The floor of our layer gripper is a row of rollers hung between two chains, drawn away under the packs once they are over the pallet. Design the roller's body. The chains' inner faces are 998 mm apart. At each end a plastic plug with a 3 mm collar goes into the body and turns on a chain pin; the plug's shank will be made to suit you. Rollers follow each other every 50.8 mm along the chain, which bends round sprockets of only 35 mm pitch radius. Packs lie on the middle 800 mm. Count on 150 N per roller in a hard stop, and no more than 1 mm of sag, or small packs tilt. All 26 rollers hang at the end of a robot arm, so their mass counts.

The sprockets limit the diameter. Round a 35 mm radius, two rollers 50.8 mm apart along the chain come within 46.5 mm of each other, centre to centre. A 40 mm tube keeps 6.5 mm between them.

With a 2 mm wall in aluminium 6061-T6, 150 N over the middle 800 mm gives about 10 MPa and 0.8 mm of sag, so stiffness decides and not strength. One roller weighs 0.64 kg and the set 17 kg; the same tube in steel would bring nearly 50 kg to the end of the arm.

The length is the 998 mm between the chains, less two 3 mm collars and 0.5 mm of play at each end: 991 mm. The body is stock tube sawn square. Once its ends are deburred it needs no other machining, provided that the plugs suit the 36 mm bore as it comes. That bore varies by a few tenths of a millimetre from tube to tube, too much for a plain press fit. So give the plug's shank crush ribs, 36.6 mm across on a 35.4 mm core: they enter a tight tube and still grip in a wide one.

The part in CadQuery (millimetres):

```python
"""Curtain roller."""

import cadquery as cq

CHAIN_W = 18
CHAIN_X = 508
ROLLER_D = 40
ROLLER_WALL = 2
PLUG_COLLAR = 3
ROLLER_L = 2 * (CHAIN_X - CHAIN_W / 2 - PLUG_COLLAR - 0.5)
bore = ROLLER_D - 2 * ROLLER_WALL

result = cq.Workplane("XY").circle(ROLLER_D / 2).circle(bore / 2).extrude(ROLLER_L)
```
